Please design the crank that turns an ankle drive's torque into the pull of a rod on a walking robot's foot. Four go into each robot, so 80 a year.

z runs along the drive's axis from its mounting face. The output face is at z 8 and 34 across. It has six M4 threads on a 21 circle, the first at 0°, and three 4 mm pins on a 21.6 circle at 90°, 210° and 330° that stand 1.8 proud. The fixed frame round it ends at z 5.

The rod's ball joint is 42 from the axis, at 90°. Its ball is 12 wide, has a 6 mm bore and sits against z 15; an M6 x 20 screw comes through it from outside. When the knee folds, the crank swings in a hollow of 50.5 radius.

Peak torque is 39 N m. In the worst foot position the rod carries 1.4 kN, in either direction.

The part is a flat lever between z 6 and 15: 1 mm off the frame, with its outer face where the ball sits. That makes it 9 thick. It is milled from 7075 and anodised.

The ball's middle is 6 mm beyond the face. If the screw's clamping ever slackens, 1.4 kN loads the thread's mouth to about 250 MPa. 6061 would be close to yielding, and 7075 is not. The M6 thread goes right through, and the screw engages 8 mm of it.

The outline narrows from 19.5 radius round the output to 7 round the thread. The tip thus reaches 49, inside the 50.5 hollow. At the hub's edge the lever is still 29 mm wide. In the worst foot position it sees about 50 MPa there: 17 from the torque, 4 from the pull along the lever, and 29 because that pull lies 10.5 mm outside the lever's middle plane and bends it sideways. That is a tenth of 7075's yield strength.

A 2 mm recess centres it on the output, and 4.1 holes fit over the three pins, which back up the screws' friction. The M4 heads lie on the outer face, since sinking them would thin the 7 mm that they clamp.

CAD program (build123d, mm):

```python
"""Ankle crank."""

import math
from build123d import *

MESH_EFFICIENCY = 0.96  # of one planetary stage
PILOT_H = 2  # height of the housing's spigot, and depth of the output's recess in its link
FLANGE_T = 5
ENCODER_WALL = 1.5
COIL_GAP = 2
HUB_GAP = 1
LINER_SUNK = 0.3
FIRST_FACE, FIRST_PIN_L = 4, 8  # the first stage of the small drive
SHIELD_LIP = 0.6
HOLDER = (13, 2.5)
BOARD_T = 1.6
PLANET_ANGLES = (90, 210, 330)
LEAD_IN = 0.4
PITCH = {2: 0.4, 2.5: 0.45, 3: 0.5, 4: 0.7, 5: 0.8, 6: 1, 8: 1.25, 12: 1.5}  # ISO metric coarse, and the glands' fine thread
CORE = {2: 1.6, 2.5: 2.05, 3: 2.5, 4: 3.3, 5: 4.2, 6: 5, 8: 6.8, 12: 10.5}
CLEAR = {2: 2.2, 2.5: 2.9, 3: 3.4, 4: 4.5, 5: 5.5, 6: 6.6, 8: 9}
HEAD = {2: 3.8, 2.5: 4.5, 3: 5.5, 4: 7, 5: 8.5, 6: 10, 8: 13}  # ISO 4762


class Connector:
    """A keyed socket and its plug. pins: x and hole of each pole that goes through the board."""

    def __init__(self, width, depth, nose, grip, pins=(), name=None, amps=None):
        self.width, self.depth, self.nose, self.grip, self.pins, self.name, self.amps = width, depth, nose, grip, pins, name, amps
        self.wall, self.corner = (1, 2.5) if depth > 6 else (0.6, 1)


NARROW_BUS = Connector(16, 7, 4, 5.5, [(-5.2, 1.6), (5.2, 1.6), (-1.1, 0.9), (1.1, 0.9)], "Narrow", 30)
NARROW_PHASES = Connector(13, 5, 2, 1.6, [(x, 1.6) for x in (-4, 0, 4)], amps=20)


class DriveSize:
    """The sizes of one family of drives, and the levels that follow from them."""

    stages, sun, planet, shift = 1, 12, 36, 0.35  # the profile shift is plus on the sun, minus on planets and ring
    sunk, cage, relief, planet_holes, hollow, gap_pad, clip_posts = 0, 5, 1.3, 0, 0, None, ()
    lead, strands = 1.4, 1  # a phase's PTFE leads, 0.75 mm2

    def __init__(self, **sizes):
        vars(self).update(sizes)
        self.ring = self.sun + 2 * self.planet
        self.step = 1 + self.ring / self.sun  # the ratio of one stage
        self.rated, self.peak = (math.floor(torque * (self.step * MESH_EFFICIENCY) ** self.stages) for torque in self.motor)
        self.out_z = self.plate + 1 + PILOT_H  # the output's face
        self.wall_z = -self.sunk - self.bearing[2]
        self.spigot_z = max(PILOT_H, 1.4 - self.sunk)
        self.dowel_l = FLANGE_T - 1 - self.wall_z
        self.thread = self.bearing[0] - 1
        self.nut_z = self.wall_z - self.nut[1]
        self.carrier_z = self.nut_z - 0.5
        self.plate_z = self.carrier_z - self.face - 1
        self.cage_z = self.plate_z - self.cage
        self.first_z = self.cage_z - 0.3 - FIRST_PIN_L  # the first stage's planets stand on this level
        self.shield_z = self.first_z - 0.2
        self.sun_z, self.teeth_z, self.rear_z, self.post_z = [
            (self.carrier_z - 0.3, self.plate_z + 0.3, self.cage_z, self.cage_z),
            (self.first_z + FIRST_FACE, self.shield_z, self.shield_z - SHIELD_LIP - self.rear[2], self.cage_z + self.post),
        ][self.stages - 1]  # where the sun's and the ring's teeth end, the rear bearing stands, and the carrier screws bear
        self.stack_z = self.wall_z - FLANGE_T - COIL_GAP - self.coil
        self.hub_z = self.stack_z - self.stack - self.coil - HUB_GAP
        self.rotor_z = self.hub_z - self.hub
        self.holder_z = self.rotor_z + HOLDER[1]
        self.board_z = self.rotor_z - 3.3 - BOARD_T  # also the housing's end
        self.floor_z = self.floor - self.length
        self.planet_circle = self.module * (self.sun + self.planet)
        self.sun_d, self.planet_d = self.module * (self.sun + 2 + 2 * self.shift), self.module * (self.planet + 2 - 2 * self.shift)
        self.ring_bore = round(self.module * (self.ring + 3), 1)
        self.flange_d = self.bore - 0.6
        self.can_d = self.bore - 1
        self.board_d = self.bore - 1
        self.room_d = self.bore - 4  # inside the cover
        self.cover_circle = (self.d + self.bore) / 2
        self.socket_y = self.bore / 2 - 13
        self.recess_d = self.nut[0] + 2 * ENCODER_WALL + 1
        self.lanes = [x + (k - (self.strands - 1) / 2) * (self.lead + 0.2) for x, _ in self.phases.pins for k in range(self.strands)]  # x of each phase lead
        self.lane_r = self.bore / 2 + LINER_SUNK + self.lead / 2 + 0.2
        self.notch = self.lanes[-1] + self.lead / 2 + 2.3, self.stator[0] / 2 + 1.5  # half the width of the flange's notch for the leads, and where it begins


SMALL = DriveSize(name="Small", d=66, bore=58.2, length=50, module=0.4, face=8, plate=5, pilot=45, mount=3, mount_l=12, mount_circle=53, out=4, out_circle=21, out_d=34, hollow=12, stages=2, sun=24, planet=30, shift=0,
                  bearing=(30, 42, 10), sunk=-4, nut=(35, 3, 0.5), relief=1.1, nose=(4, 8, 3), rear=(15, 21, 4), needle=(4, 8, 8), pin_l=32, cage=4, post=2.5, post_l=16, post_circle=22, post_d=7, face_bay=(27, 28, 6),
                  stator=(38, 51.4), stack=18, coil=2.5, iron=1.2, hub=2, floor=1.5, cover_l=8,
                  bus=NARROW_BUS, phases=NARROW_PHASES, phase_y=-23, sensor_at=(-19, -9), motor=(0.65, 2.1), speed=570)
ANKLE_CRANK, ANKLE_CRANK_T = 42, 9


def polar(radius, angle):
    return radius * math.cos(math.radians(angle)), radius * math.sin(math.radians(angle))


def ring_of(diameter, count, start=0):
    """The points of a bolt circle."""
    return [polar(diameter / 2, start + 360 * k / count) for k in range(count)]


def belt(*wheels):
    """The outline that a belt takes anticlockwise round circles (u, v, radius); a negative radius is a hollow."""
    runs = []
    for (u0, v0, r0), (u1, v1, r1) in zip(wheels, wheels[1:] + wheels[:1]):
        way = math.atan2(v1 - v0, u1 - u0) - math.asin((r1 - r0) / math.hypot(u1 - u0, v1 - v0))
        out = Vector(math.sin(way), -math.cos(way))
        runs.append((Vector(u0, v0) + out * r0, Vector(u1, v1) + out * r1))
    with BuildSketch(mode=Mode.PRIVATE) as sketch:
        with BuildLine():
            for (a, b), (c, _) in zip(runs, runs[1:] + runs[:1]):
                Line(a, b)
                if (c - b).length > 1e-6:
                    TangentArc(b, c, tangent=b - a)
        make_face()
    return sketch.face()


def along_z(z):
    return Plane.XY.offset(z)


DOWN = (Align.CENTER, Align.CENTER, Align.MAX)
OVER = Rot(0, 180, 0)


def spots(points, z=0, under=False):
    """Places on the level z, looking up or down."""
    return [Pos(x, y, z) * (OVER if under else Rot()) for x, y in points]


def drill(places, diameter, depth):
    with Locations(*places):
        Cylinder(diameter / 2, depth, align=DOWN, mode=Mode.SUBTRACT)


def tap(places, size, depth, through=0):
    """Tapped holes: blind ones are drilled three pitches deeper, others through the thickness given."""
    drill(places, size, depth)
    if through != depth:
        drill(places, CORE[size], through or round(depth + 3 * PITCH[size], 1))


def counterbore(places, size, thickness):
    """Holes in which cap screws lie flush."""
    drill(places, CLEAR[size], thickness)
    drill(places, HEAD[size] + 0.5, size)


def seat(places, diameter, depth):
    """Bores with a lead-in."""
    drill(places, diameter, depth)
    with Locations(*places):
        Cone(diameter / 2, diameter / 2 + LEAD_IN, LEAD_IN, align=DOWN, mode=Mode.SUBTRACT)


def slab(outline, plane, start, end, mode=Mode.ADD):
    """Extrudes an outline between two levels of a plane such as along_z."""
    extrude(plane(start) * outline, amount=abs(end - start), dir=(plane(end).origin - plane(start).origin).normalized(), mode=mode)


def out_points(s):
    return ring_of(s.out_circle, 6)


def planet_points(s):
    return [polar(s.planet_circle / 2, angle) for angle in PLANET_ANGLES]


def drive_flange(s, place, thickness, recess=True, sunk=True):
    """Cuts the recess, dowel holes and screw holes by which a link, so thick over the output's face, sits on a drive."""
    if recess:
        seat([place * Pos(0, 0, s.out_z - PILOT_H) * OVER], s.out_d, PILOT_H)
    drill([place * spot for spot in spots(planet_points(s), s.out_z + thickness)], s.needle[0] + 0.1, thickness)
    holes = [place * spot for spot in spots(out_points(s), s.out_z + thickness)]
    if sunk:
        counterbore(holes, s.out, thickness)
    else:
        drill(holes, CLEAR[s.out], thickness)


base = SMALL.out_z - PILOT_H
with BuildPart() as crank:
    slab(belt((0, 0, SMALL.out_d / 2 + 2.5), (0, ANKLE_CRANK, 7)), along_z, base, base + ANKLE_CRANK_T)
    drive_flange(SMALL, Pos(), ANKLE_CRANK_T - PILOT_H, sunk=False)
    tap([Pos(0, ANKLE_CRANK, base + ANKLE_CRANK_T)], 6, ANKLE_CRANK_T, ANKLE_CRANK_T)

result = crank.part
```
